Motor leads pass through an aluminium end plate and must not chafe on it. The hole is 7.5 mm across and 8.5 mm long, with a lightly broken edge on the rear side. In one hole run three leads of 1.3 mm, whose centres lie up to 2.1 mm from the hole's own; in the other, two leads of 1 mm.

In front of the plate there is only 1.0 mm before the potted winding. Behind it there is room for a rim up to 10 mm across and 1.5 mm high. The guard goes in from the rear by hand, before the leads are threaded, and must stay put while they are pulled. The plate can reach about 105 °C. Two per motor make 2,400 a year, all alike.

Heat and hand fitting both point to silicone, pressed in a simple two-plate mould.

The neck is 7.5 mm across and 8.5 mm long, so it fills the hole. A 9 mm head, 1 mm thick, stops it at the rear. In front, an 8.3 mm barb stands 0.4 mm proud all round and holds it while leads are pulled. The barb is 0.8 mm long and so clears the winding by 0.2 mm. A 0.5 mm chamfer leads it into the hole.

The bore is 5.6 mm. The outermost lead reaches 2.1 + 0.65 = 2.75 mm from the centre, so all three run straight through without bending at the edge. The wall is still 0.95 mm, soft enough for the barb to strip out of the mould.

The model, in CadQuery:

```python
"""Grommet."""

import cadquery as cq

LEAD_IN = 0.5
BELL_T = 6.5
SPIGOT_H = 2
GROMMET_D = 7.5
GROMMET_BORE = 5.6
GROMMET_HEAD_D, GROMMET_HEAD_T, GROMMET_BARB_D, GROMMET_BARB_L = 9, 1, 8.3, 0.8

grommet = (
    cq.Workplane("XY")
    .circle(GROMMET_D / 2)
    .extrude(-(BELL_T + SPIGOT_H))
    .faces(">Z")
    .workplane()
    .circle(GROMMET_HEAD_D / 2)
    .extrude(GROMMET_HEAD_T)
    .faces("<Z")
    .workplane()
    .circle(GROMMET_BARB_D / 2)
    .extrude(GROMMET_BARB_L)
    .faces("<Z")
    .edges()
    .chamfer(LEAD_IN)
    .faces(">Z")
    .workplane()
    .hole(GROMMET_BORE)
)

result = grommet
```
